Six capped microtubes, 10.8 mm wide with 13 x 1.2 mm rims and up to 40 mm long, are to be spun at 40 to 45 degrees and 7,100 to 7,800 rpm, with at least 2,500 x g at their tips; each pulls outward with up to 80 N. Heights are from the floor of the surrounding well, which is 122 mm wide: a metal bush, 13 mm across from 19.9 to 25.3 mm and 9.8 mm above that, carries the piece, and a 12.5 mm screw flange lies at 28.4 mm. A dome 71 mm wide at its foot rises to 11.5 mm, with a central lip to 15.5 mm, and a conical lid narrows from 120 mm across at 16.5 mm to 68 mm at 47.5 mm. It sways 1.7 mm, meets ethanol, is autoclaved at 121 C, and 3,000 are made yearly.

Polypropylene stands the autoclave and ethanol, and its low density keeps the spinning load small: at 58 mm radius the rim's own hoop stress is only 900 x 47² = 2 MPa.

Tubes lean at 40 degrees from a 25 mm mouth radius, which puts a 38.5 mm tube's tip at 50 mm and gives 2,800 x g at 7,100 rpm. Each rim rests on a flat 13.6 mm seat round an 11 mm bore with a 0.5 mm lead-in. Below, a cradle supports the tube's outer side, and two 1.9 mm ribs tie it to the boss.

The 3 mm shell ends in a rim 3.5 mm above the well, which stiffens the skirt and takes a hard push. For balance it is moulded closed from a central sprue, so no weld line crosses it. A jig that holds it by the bush's seat then drills the centre and the bores. The seat is 12.9 mm, a press fit.

The part in CadQuery (millimetres):

```python
"""Rotor, upright as in use; the floor of the well lies at z = 53."""

from math import cos, radians, sin, tan
import cadquery as cq

DRAFT = 0.6
PLACES, TUBE_ANGLE, BORE, LEAD_IN = 6, 40, 11, 0.5
SEAT_D, SEAT_SUNK = 13.6, 0.2  # a flat for the tube's 13 mm rim
MOUTH_R, MOUTH_Z, ROTOR_R, FLOOR_R, ROTOR_WALL, SKIRT_OFF, RIM_STEP = 25, 88, 58, 17, 3, 8.8, 1.5
ROTOR_Z = 56.5
COLLAR_L, CRADLE_W, CRADLE_L = 3.8, 13.2, 21.5
FLOOR_Z = MOUTH_Z - (MOUTH_R - FLOOR_R) * tan(radians(TUBE_ANGLE))
BUSH_D = 13
BUSH_L = 8
BUSH_HOLE = 10
DISC_H = 0.5
SCREW_Z = FLOOR_Z + 0.1
BUSH_Z = SCREW_Z - DISC_H - BUSH_L


def tube_place(k):
    """The mouth of rotor bore k, with z along the tube toward its cap."""
    turn = cq.Location((0, 0, 0), (0, 0, 1), k * 360 / PLACES)
    return turn * cq.Location((MOUTH_R, 0, MOUTH_Z), (0, 1, 0), -TUBE_ANGLE)


def seat_place(k):
    """Where the rim of tube k lies."""
    return tube_place(k) * cq.Location((0, 0, -SEAT_SUNK))


def boss(x, y, root, tip, d, draft=DRAFT):
    """A drafted upright boss or core pin, d across at its root."""
    h = abs(tip - root)
    return cq.Solid.makeCone(
        d / 2, d / 2 - h * tan(radians(draft)), h, cq.Vector(x, y, root), cq.Vector(0, 0, tip - root)
    )


def rib(x, y, root, tip, dx, dy, draft=DRAFT):
    """A drafted upright rib or core blade, dx by dy at its root."""
    plane = cq.Plane(origin=(x, y, root), xDir=(1, 0, 0), normal=(0, 0, tip - root))
    return cq.Workplane(plane).rect(dx, dy).extrude(abs(tip - root), taper=draft)


def corner(x, y):
    """Selects the vertex of a sketch that lies nearest to x, y."""
    return cq.selectors.NearestToPointSelector((x, y, 0))


def rotor_point(down, out):
    """Radius and height of a point given along a tube from its mouth, and outward from its axis."""
    s, c = sin(radians(TUBE_ANGLE)), cos(radians(TUBE_ANGLE))
    return MOUTH_R + down * s + out * c, MOUTH_Z - down * c + out * s


def skirt_height(r, out):
    """Height at radius r of the cone that lies `out` beyond the tubes' axes."""
    r0, z0 = rotor_point(0, out)
    return z0 - (r - r0) / tan(radians(TUBE_ANGLE))


def rotor_hollow():
    """The room under the rotor's shell, less the bush's boss and a collar, a cradle and two ribs for each tube."""
    under, inner = FLOOR_Z - ROTOR_WALL, SKIRT_OFF - ROTOR_WALL
    below_collar = cq.Workplane("XY", origin=(0, 0, -COLLAR_L))
    cradle = (
        cq.Workplane("XY", origin=(0, 0, -CRADLE_L))
        .box(BORE + 3, CRADLE_W, CRADLE_L - 1, centered=(True, True, False))
        .cut(below_collar.circle(BORE / 2).extrude(-CRADLE_L))
        .cut(below_collar.center(2.5 - BORE / 2, 0).rect(BORE, CRADLE_W).extrude(-CRADLE_L))
    )

    bend = FLOOR_R + ROTOR_WALL * tan(radians(TUBE_ANGLE / 2))
    shoulder = (ROTOR_R - ROTOR_WALL - 0.1, skirt_height(ROTOR_R - ROTOR_WALL - 0.1, inner))
    section = (
        cq.Sketch()
        .polygon([
            (0, ROTOR_Z),
            (ROTOR_R - ROTOR_WALL, ROTOR_Z),
            shoulder,
            rotor_point(ROTOR_WALL, inner),
            (bend, under),
            (0, under),
            (0, ROTOR_Z),
        ])
        .vertices(corner(*rotor_point(ROTOR_WALL, inner)))
        .fillet(0.8)
        .reset()
        .vertices(corner(bend, under))
        .fillet(1 + ROTOR_WALL)
        .reset()
    )
    room = cq.Workplane("XZ").placeSketch(section).revolve(360, (0, 0, 0), (0, 1, 0))
    for k in range(PLACES):
        room = room.cut(cq.Workplane(obj=cradle.val().moved(tube_place(k))))
    room = room.cut(boss(0, 0, under, BUSH_Z, BUSH_D + 5))
    for k in range(PLACES):
        angle = k * 360 / PLACES
        for y in (-CRADLE_W / 2, CRADLE_W / 2):
            blade = rib(31, y, MOUTH_Z + 3, BUSH_Z, 40, 1.9)
            room = room.cut(blade.rotate((0, 0, 0), (0, 0, 1), angle))
        blade = rib(10.5, 0, under, BUSH_Z, 6, 2.4)
        room = room.cut(blade.rotate((0, 0, 0), (0, 0, 1), angle + 180 / PLACES))
    return room


drilled = True

step = skirt_height(ROTOR_R - RIM_STEP, SKIRT_OFF)
shoulder = (ROTOR_R - 0.1, step)
section = (
    cq.Sketch()
    .polygon([
        (0, ROTOR_Z),
        (ROTOR_R, ROTOR_Z),
        shoulder,
        (ROTOR_R - RIM_STEP, step),
        rotor_point(0, SKIRT_OFF),
        (FLOOR_R, FLOOR_Z),
        (0, FLOOR_Z),
        (0, ROTOR_Z),
    ])
    .vertices(corner(*rotor_point(0, SKIRT_OFF)))
    .fillet(1.2)
    .reset()
    .vertices(corner(*shoulder))
    .fillet(1.2)
    .reset()
    .vertices(corner(FLOOR_R, FLOOR_Z))
    .fillet(1)
    .reset()
)
rotor = cq.Workplane("XZ").placeSketch(section).revolve(360, (0, 0, 0), (0, 1, 0))
rotor = rotor.cut(rotor_hollow())

# seat of the bush
bush_plane = cq.Workplane("XY", origin=(0, 0, BUSH_Z))
rotor = rotor.cut(bush_plane.circle(BUSH_D / 2 - 0.05).extrude(FLOOR_Z - ROTOR_WALL - BUSH_Z))
rotor = rotor.cut(cq.Solid.makeCone(BUSH_D / 2 + 0.3, BUSH_D / 2 - 0.3, 1, cq.Vector(0, 0, BUSH_Z)))

seat = cq.Solid.makeCone(SEAT_D / 2, SEAT_D / 2 + 2, 2)
for k in range(PLACES):
    rotor = rotor.cut(seat.moved(seat_place(k)))

if drilled:
    rotor = rotor.cut(bush_plane.circle(BUSH_HOLE / 2).extrude(FLOOR_Z + 1 - BUSH_Z))
    # 1.5 and 2 ml microtubes: bore 11.0
    bore = cq.Solid.makeCylinder(BORE / 2, COLLAR_L, cq.Vector(0, 0, -COLLAR_L))
    lead_in = cq.Solid.makeCone(BORE / 2, BORE / 2 + LEAD_IN, LEAD_IN, cq.Vector(0, 0, -LEAD_IN))
    for k in range(PLACES):
        rotor = rotor.cut(bore.moved(seat_place(k))).cut(lead_in.moved(seat_place(k)))

result = rotor
```
